Design the middle of a small servo's housing. It holds the motor and potentiometer below and the gears above. Datum: centre of its lower face, x lengthways, z up, mm.

- Cap below: rim 23 × 12, R1; rebates in its long walls 16.1 long, 11.2 face to face, 0.9 deep.
- Cover from z = 11: opening 21.2 × 10.2, R1.2 corner bosses.
- Four 1.2 screws pass at (±10.15, ±4.65).
- Motor, x = −6.2: Ø10, flats 8 apart in x, front at z = 10.3, boss Ø4 × 0.6.
- Potentiometer, x = 5.5: Ø9.5, squared off 4.2 toward the motor, front at z = 10.3, bush Ø3.6 × 0.8.
- Fixed gear pin Ø1.2, x = −0.5, lower end z = 8.6.
- Gear A on the pin: Ø9.6, underside z = 11.3.
- Gear B, x = 5.5: Ø5.2 hub, underside z = 12.35.

Gear B pushes down with 60 N. The potentiometer shaft takes 90 N sideways, 5 above its bush. Airframe cut-out: 23.5 × 12.5. Yearly: 100,000.

Everything hangs on one gear deck, so I mould deck, pockets and walls together in PA6-GF30, which is stiff enough to hold the gear centres.

The deck is 1.2 mm thick. Its holes centre the motor's boss and the potentiometer's bush. Below it, pockets 3 mm deep grip both bodies with crush ribs that bite 0.045 mm, so moulding scatter doesn't loosen them. The web between the pockets holds the gear pin 2.65 mm deep in a hole 0.01 mm tight.

Gear A runs in a well 0.4 mm deep, on a small raised pad. Gear B's push lands on a saddle that the well opens to a horseshoe. About 7.5 mm² remains, so 60 N gives 8 MPa.

The deck's edge stands 0.5 mm into the cover and two lips reach 0.7 mm into the cap, each with 0.05 mm of play a side. Walls are 0.85 mm with 0.6° of draft. Below the pockets the screws run in open grooves, which saves width.

The model, in build123d:

```python
"""Middle case."""

import math
from collections import namedtuple
from build123d import *

UP = (Align.CENTER, Align.CENTER, Align.MIN)
DOWN = (Align.CENTER, Align.CENTER, Align.MAX)
DRAFT = 0.6
CASE_L, CASE_W, CORNER_R = 23, 12, 1
CAP_H = 5.5
MIDDLE_H = 11
LOWER_SEAM = CAP_H
UPPER_SEAM = LOWER_SEAM + MIDDLE_H
COVER_L = CASE_L - 0.2
COVER_W = CASE_W - 0.2
WALL = 0.85
COVER_WALL = 0.8
FIT = 0.05  # play a side at lips and spigot
PIN_GRIP = 0.01
RIB_R, RIB_BITE, RIB_PITCH = 0.3, 0.045, 4  # crush ribs in the seats of motor and potentiometer
LEAD_IN = 0.3
LIP_L, LIP_T, LIP_H = 16, 0.4, 0.7
DECK_T, SPIGOT_H, SEAT_H = 1.2, 0.5, 3
DECK_TOP = UPPER_SEAM + SPIGOT_H
DECK_UNDER = DECK_TOP - DECK_T
SCREW_CLEAR_D = 1.3
SCREW_X, SCREW_Y = CASE_L / 2 - 1.35, CASE_W / 2 - 1.35
SCREWS = [(sx * SCREW_X, sy * SCREW_Y) for sx in (-1, 1) for sy in (-1, 1)]
COVER_BOSS_R = 1.2
Gear = namedtuple("Gear", "module teeth shift addendum pressure_angle", defaults=[1, 20])
SHIFT = 0.45
STUB = 0.85
MOTOR_PINION, WHEEL_A = Gear(0.2, 10, SHIFT, STUB), Gear(0.2, 47, -SHIFT)
PINION_C, OUTPUT_WHEEL = Gear(0.3, 9, 0.2, STUB, 25), Gear(0.3, 31, -0.2, 1, 25)  # stouter teeth for the brass wheel
FACE_A = 0.7
WHEEL_GAP = 0.35
END_PLAY = 0.05
BREAK = 0.1
WELL_DEPTH, THRUST_D, THRUST_H, SADDLE_D = 0.4, 2.2, 0.15, 5.2
WELL_FLOOR = DECK_TOP - WELL_DEPTH
OUTPUT_X = 5.5
PIN_X = OUTPUT_X - PINION_C.module * (PINION_C.teeth + OUTPUT_WHEEL.teeth) / 2
MOTOR_X = PIN_X - WHEEL_A.module * (MOTOR_PINION.teeth + WHEEL_A.teeth) / 2
Z_A = WELL_FLOOR + THRUST_H + END_PLAY
Z_B = Z_A + FACE_A + WHEEL_GAP
PIN_D = 1.2
PIN_SUNK = 2.5
MOTOR_D = 10
MOTOR_FLATS = 8
MOTOR_BOSS_D = 4
POT_D = 9.5
POT_TAIL = 4.2
POT_BUSH_D = 3.6


def tip_d(gear):
    return gear.module * (gear.teeth + 2 * gear.addendum + 2 * gear.shift)


def corners(radius, z=0):
    """The four corners of the case, each rounded about its screw."""
    with BuildSketch(Plane.XY.offset(z), mode=Mode.PRIVATE) as sketch:
        with GridLocations(2 * SCREW_X + 4, 2 * SCREW_Y + 4, 2, 2):
            RectangleRounded(4 + 2 * radius, 4 + 2 * radius, radius)
    return sketch.sketch


def room(length, width, boss_r, z=0):
    """The inside of a case part, between its four screw bosses."""
    with BuildSketch(Plane.XY.offset(z), mode=Mode.PRIVATE) as sketch:
        Rectangle(length, width)
        add(corners(boss_r), mode=Mode.SUBTRACT)
    return sketch.sketch


def motor_outline(more=0, x=0, z=0):
    with BuildSketch(Plane((x, 0, z)), mode=Mode.PRIVATE) as sketch:
        Circle(MOTOR_D / 2 + more)
        Rectangle(MOTOR_FLATS + 2 * more, 2 * MOTOR_D, mode=Mode.INTERSECT)
    return sketch.sketch


def pot_outline(more=0, x=0, z=0):
    with BuildSketch(Plane((x, 0, z)), mode=Mode.PRIVATE) as sketch:
        Circle(POT_D / 2 + more)
        split(bisect_by=Plane.YZ)
        Rectangle(POT_TAIL + more, POT_D + 2 * more, align=(Align.MAX, Align.CENTER))
    return sketch.sketch


deck_top, deck_under, well = DECK_TOP - LOWER_SEAM, DECK_UNDER - LOWER_SEAM, WELL_FLOOR - LOWER_SEAM
seat = deck_under - SEAT_H
with BuildPart() as case:
    with BuildSketch():
        RectangleRounded(CASE_L, CASE_W, CORNER_R)
    extrude(amount=MIDDLE_H, taper=DRAFT)
    # The gear deck stands up into the cover as a spigot, and two lips reach down into the cap
    play = 2 * (COVER_WALL + FIT)
    extrude(room(COVER_L - play, COVER_W - play, COVER_BOSS_R + FIT, MIDDLE_H), SPIGOT_H)
    chamfer(case.edges().group_by(Axis.Z)[-1], LEAD_IN / 2)
    with GridLocations(0, CASE_W - 2 * WALL + LIP_T, 1, 2):
        Box(LIP_L, LIP_T, LIP_H, align=DOWN)
    # Below the seats the screws run in open grooves in the corners
    with BuildSketch():
        RectangleRounded(CASE_L - 2 * WALL, CASE_W - 2 * WALL, CORNER_R / 2)
    extrude(amount=seat, taper=DRAFT, mode=Mode.SUBTRACT)
    with Locations(*SCREWS):
        Cone(SCREW_CLEAR_D / 2 + seat * math.tan(math.radians(DRAFT)), SCREW_CLEAR_D / 2, seat, align=UP, mode=Mode.SUBTRACT)
    # Seats with crush ribs for motor and potentiometer; the web between them is cored out round the pin's boss
    for outline, x in ((motor_outline, MOTOR_X), (pot_outline, OUTPUT_X)):
        extrude(outline(FIT, x, seat), SEAT_H, mode=Mode.SUBTRACT)
    rib = RIB_R - RIB_BITE
    with Locations((MOTOR_X, 0, seat)):
        for grid in ((MOTOR_FLATS + 2 * rib, RIB_PITCH, 2, 2), (0, MOTOR_D + 2 * rib, 1, 2)):
            with GridLocations(*grid):
                Cylinder(RIB_R, SEAT_H, align=UP)
    with Locations((OUTPUT_X, 0, seat)):
        with PolarLocations(POT_D / 2 + rib, 3, -90, 270):
            Cylinder(RIB_R, SEAT_H, align=UP)
        with Locations((-POT_TAIL - rib, 0)), GridLocations(0, RIB_PITCH, 1, 2):
            Cylinder(RIB_R, SEAT_H, align=UP)
    web = MOTOR_X + MOTOR_FLATS / 2 + WALL, OUTPUT_X - POT_TAIL - WALL
    with BuildSketch(Plane.XY.offset(seat)):
        with Locations((sum(web) / 2, 0)), GridLocations(0, 6.4, 1, 2):
            RectangleRounded(web[1] - web[0], 3.4, 0.4)
    extrude(amount=SEAT_H, taper=DRAFT, mode=Mode.SUBTRACT)
    # The saddle under gear B takes a push on the output; the well for wheel A opens it to a horseshoe
    with Locations((OUTPUT_X, 0, deck_top)):
        Cylinder(SADDLE_D / 2, Z_B - END_PLAY - DECK_TOP, align=UP)
    with Locations((PIN_X, 0, well)):
        Cylinder(tip_d(WHEEL_A) / 2 + WHEEL_GAP, Z_B - WELL_FLOOR, align=UP, mode=Mode.SUBTRACT)
        Cylinder(THRUST_D / 2, THRUST_H, align=UP)
    with Locations((PIN_X, 0, well + THRUST_H)):
        CounterSinkHole((PIN_D - PIN_GRIP) / 2, PIN_D / 2 + BREAK, PIN_SUNK + THRUST_H, 90)
    for x, d in ((MOTOR_X, MOTOR_BOSS_D), (OUTPUT_X, POT_BUSH_D)):
        with Locations(Location((x, 0, deck_under), (180, 0, 0))):
            Cylinder(d / 2 + 0.01, Z_B - DECK_UNDER, align=DOWN, mode=Mode.SUBTRACT)
            Cone(d / 2 - BREAK, d / 2 + BREAK, 2 * BREAK, align=DOWN, mode=Mode.SUBTRACT)
    with Locations(*SCREWS):
        Cylinder(SCREW_CLEAR_D / 2, deck_top, align=UP, mode=Mode.SUBTRACT)

result = case.part
```
